Behind a robot's front cover, where spray can get in, a control board and its cable openings need a watertight lid that a fitter can take off. Datum: the middle of its seat on an upright bulkhead, x across, y up.

- Fourteen M4 posts: x 0/±70/±140 at y ±81, and x ±159 at y ±30. They hold the lid 2 mm off the bulkhead, on squeezed foam.
- Openings and board lie within x −146 to 148 and y ±72; all must be inside the seal.
- Leads stand out 40 mm from the bulkhead.
- The cover is 70 mm in front.
- No sun and no load but the foam's push.
- 150 a year.

A shallow box with a flat rim suits thermoforming at this number: one simple raised tool, and no joint that could leak. ABS is enough, since the lid sees neither sun nor load. But the liquid threadlocker that the robot's other screws are set with can crack clamped ABS, so the lid's fourteen screws must have a dry nylon patch instead.

The inside is 300 × 144 mm at the rim, just round the openings, and 44 mm deep. With the 2 mm gap that leaves 46 mm for leads that need 40. The walls lean in by 4°, so the lid comes off its tool. Corners of 10 mm, and 5 mm round the top edge, keep the sheet from tearing thin; it starts at 3 mm for a nominal wall of 2 mm.

The rim is 17 mm wide, which puts the screws about in its middle with foam on both sides of them. They are no more than 70 mm apart, so the thin rim presses the foam all the way round.

The part in build123d (millimetres):

```python
"""Board lid. With the front cover and this lid off, every plug of the control board is in sight and at hand.

z = 0 is the underside of the rim, 2 mm in front of the bulkhead, and z points away from the bulkhead.
"""

from build123d import *

LID_ROOM = (300, 144, 44)
LID_CORNER = 10
LID_FLANGE = 17
LID_T = 2
LID_DRAFT = 4
LID_SCREWS = [(x, y) for x in (-140, -70, 0, 70, 140) for y in (-81, 81)] + [(x, y) for x in (-159, 159) for y in (-30, 30)]
CLEAR = {3: 3.4, 4: 4.5, 5: 5.5, 6: 6.6, 8: 9}
DOWN = (Align.CENTER, Align.CENTER, Align.MAX)


def above(points, z):
    return [Pos(x, y, z) for x, y in points]


def drill(places, diameter, depth):
    with Locations(*places):
        Cylinder(diameter / 2, depth, align=DOWN, mode=Mode.SUBTRACT)


def lid_outline(out=0):
    with BuildSketch() as outline:
        RectangleRounded(LID_ROOM[0] + 2 * out, LID_ROOM[1] + 2 * out, LID_CORNER + out)
    return outline.sketch


def lid_form(wall=0, flange=LID_FLANGE):
    """The shape that the lid is drawn over, on its base plate; with a wall, the lid's outside."""
    with BuildPart() as form:
        extrude(Pos(0, 0, wall) * lid_outline(wall), amount=LID_ROOM[2], taper=LID_DRAFT)
        fillet(form.edges().group_by(Axis.Z)[-1], 5 + wall)
        with Locations((0, 0, wall)):
            Box(LID_ROOM[0] + 2 * flange, LID_ROOM[1] + 2 * flange, wall + 10, align=DOWN)
    return form.part


with BuildPart() as lid:
    add(lid_form(LID_T))
    add(lid_form(), mode=Mode.SUBTRACT)
    drill(above(LID_SCREWS, LID_T), CLEAR[4], LID_T)

result = lid.part
```
